Visitors look through a round opening into the crew cabin of a 1:5 model submersible. Above and ahead of the pilot figure hangs an instrument console with three screens.

Positions are from the centre of the cabin, a hollow plastic sphere of 210 mm inside radius.

- The viewing opening is 286 mm across and lies 150 mm to starboard.
- The pilot faces forward. The top of the head is 28 mm above the centre, 13 mm aft of it and 62 mm to starboard. The screens must be turned aft.
- The sphere comes in two halves that meet on the fore-and-aft centre plane. The console is fixed to the port half only; the starboard half is then pushed on over it.
- It carries only its own weight, which should stay under 0.3 kg.
- Dry indoor use. Three a year.

The back must fit the inside of a sphere and the front is a slanted panel, so I print it in nylon and paint it.

It is 124 mm wide and sits between 72 and 117 mm above the centre, so its underside is 44 mm higher than the pilot's head. The front slopes so that it looks down and aft. Three recesses, each 32 x 40 mm and 1 mm deep, mark the screens with crisp edges for painting.

The inside is hollow and open at the top. That lets the powder out. It faces the cabin's roof, but the viewing opening reaches 143 mm above the centre, 26 mm higher than the console, so visitors who look down through it see over the side into the hollow. I therefore paint the inside too. Floor and sides are 3 mm thick, and the whole weighs under 0.2 kg.

To port the back is a sphere 0.05 mm smaller than the cabin, a glue line. The port half offers about 50 x 60 mm of bond for less than 2 N. With the same curve to starboard, the other half would have only 0.05 mm to slide over it. A printed back can be out by 0.3 mm, and paint adds to that, so the half could jam or stand off at the seam. The back is therefore 1 mm deeper to starboard, which leaves 1.05 mm. The step lies 2 mm to port of the centre plane, so that a console glued a little too far to starboard still clears the other half.

The model, in CadQuery:

```python
"""Console."""

import cadquery as cq

PORT = (0, 1, 0)
BOND = 0.05
RELIEF, RELIEF_Y = 1, 2  # the back is so much deeper to starboard; the step's distance to port of the centre plane
SPHERE_R = 210


def sphere(radius):
    return cq.Workplane("XY").sphere(radius).rotate((0, 0, 0), (0, 0, 1), 180)


blank = (
    cq.Workplane("XZ", origin=(0, RELIEF_Y, 0))
    .polyline([(16, 117), (56, 72), (SPHERE_R, 72), (SPHERE_R, 117)])
    .close()
)
starboard = blank.extrude(62 + RELIEF_Y).intersect(sphere(SPHERE_R - BOND - RELIEF))  # the cabin's starboard half slides over this

blank = (
    cq.Workplane("XZ", origin=(0, RELIEF_Y, 0))
    .polyline([(16, 117), (56, 72), (SPHERE_R, 72), (SPHERE_R, 117)])
    .close()
)
port = blank.extrude(-(62 - RELIEF_Y)).intersect(sphere(SPHERE_R - BOND))  # the port half is glued to this

inside = (
    cq.Workplane("XZ")
    .polyline([(19, 118), (57, 75), (180, 75), (156, 118)])
    .close()
    .extrude(59, both=True)
)

screens = (
    cq.Workplane(cq.Plane((36, 0, 94.5), PORT, (-45, 0, -40)))
    .rarray(38, 1, 3, 1)
    .rect(32, 40)
    .extrude(-1)
    .edges("|(45,0,40)")
    .fillet(2)
)

result = starboard.union(port).cut(inside).cut(screens)
```
